Please design the arm of an X-shaped quadcopter; we need 2,000 a year. Measure from the craft's centre along the arm.

Two plates clamp it, with M3 screws at 21.6 and 41.6 mm. The inner screw also holds the boards, so it may be slackened but not removed when an arm is changed. M2 screws with 3.8 mm heads come up at 14.1 mm. Three more arms meet it at the centre, at right angles, and none may swivel.

The motor axis is at 164 mm. Its three M2 screws sit on a 17.5 mm circle, one of them pointing outward. The shaft's end, with a 6 mm clip, reaches 2 mm into the arm. The bell is 24 mm across and should not be the first thing to hit a wall.

Thrust is 8 N upward. Low cost matters, and we don't work carbon fibre. The arm should also be cuttable outside in stiffer sheet, to the same outline.

The inner screw stays in, so the root is forked: a 3.2 mm slot runs out to 21.6 mm and widens to 4.4 mm up to the M2 heads. With the outer screw removed, the arm draws straight out. The root's end is mitred at 45 degrees on both sides and bears on its neighbours, which stops it swivelling.

The arm is routed from 5 mm phenolic laminate, with a 10 mm shank. Thrust has a lever of 122 mm from the outer screw. At its hole 6.8 mm of width remains: 980 / (6.8 x 5² / 6) = 35 MPa, about a third of the laminate's strength.

Stiffness is the weak side. At 8 GPa the motor rises about 6 mm, too much for steady flight. The same outline in carbon-epoxy at 55 GPa would give 0.9 mm, so phenolic arms are for fitting and bench work.

The pad widens to about 21 mm, with a 7.5 mm hole that clears the clip. A pierced nose reaches 7.2 mm beyond the bell and takes the knock.

The part in CadQuery (millimetres):

```python
"""Arm."""

import math
import cadquery as cq

DIAGONAL = 328
MOTOR_R = DIAGONAL / 2
ARM_T = 5
ARM_W, PAD_W, GUARD_L = 10, 21, 19.5
ROOT_R, ROOT_PLAY = 3.5, 0.05  # the mitred roots bear on each other
STACK_PITCH, SMALL_PITCH = 30.5, 20  # the standard 30.5 and 20 mm board patterns
STACK_R, SMALL_R = STACK_PITCH / math.sqrt(2), SMALL_PITCH / math.sqrt(2)
M2_HEAD_ROOM = 4.4  # the 20 mm pattern's screws go in from below, through clamp plate and arm
LOBE_R = STACK_R + 20
M3_HOLE = 3.2
M2_HOLE = 2.2
SHAFT_HOLE = 7.5  # room for the motor's clip
GUARD_WINDOW = [(MOTOR_R + 11.6, -3, 1.1), (MOTOR_R + 16.4, 0, 1.1), (MOTOR_R + 11.6, 3, 1.1)]
LEG_R = 8.75
LEG_COUNT = 3


def outline(corners):
    """A plate through corners (x, y, radius)."""
    plate = cq.Workplane("XY").polyline([(x, y) for x, y, _ in corners]).close().extrude(ARM_T)
    for x, y, r in corners:
        if r:
            plate = plate.edges(cq.selectors.NearestToPointSelector((x, y, ARM_T / 2))).fillet(r)
    return plate


def both_ends(half):
    return half + [(x, -y, r) for x, y, r in reversed(half) if y]


half = [(ROOT_R, ROOT_R - ROOT_PLAY, 0), (ARM_W / 2 + ROOT_PLAY, ARM_W / 2, 0), (MOTOR_R - 14, ARM_W / 2, 12),
        (MOTOR_R - 5.5, PAD_W / 2 + 0.3, 7), (MOTOR_R + 3.5, PAD_W / 2, 14), (MOTOR_R + GUARD_L + 1.4, 0, 1.8)]

lobe_hole = cq.Workplane("XY", origin=(LOBE_R, 0, 0)).circle(M3_HOLE / 2).extrude(ARM_T)
# The forked root draws off the slackened stack screw, so an arm is changed with the boards in place
stack_slot = cq.Workplane("XY").slot2D(2 * STACK_R + M3_HOLE, M3_HOLE).extrude(ARM_T)
small_slot = cq.Workplane("XY").slot2D(2 * SMALL_R + M2_HEAD_ROOM, M2_HEAD_ROOM).extrude(ARM_T)
motor = cq.Workplane("XY", origin=(MOTOR_R, 0, 0))
shaft_hole = motor.circle(SHAFT_HOLE / 2).extrude(ARM_T)
leg_holes = motor.polarArray(LEG_R, 0, 360, LEG_COUNT).circle(M2_HOLE / 2).extrude(ARM_T)

arm = (
    outline(both_ends(half))
    .cut(outline(GUARD_WINDOW))
    .cut(lobe_hole)
    .cut(stack_slot)
    .cut(small_slot)
    .cut(shaft_hole)
    .cut(leg_holes)
)

result = arm
```
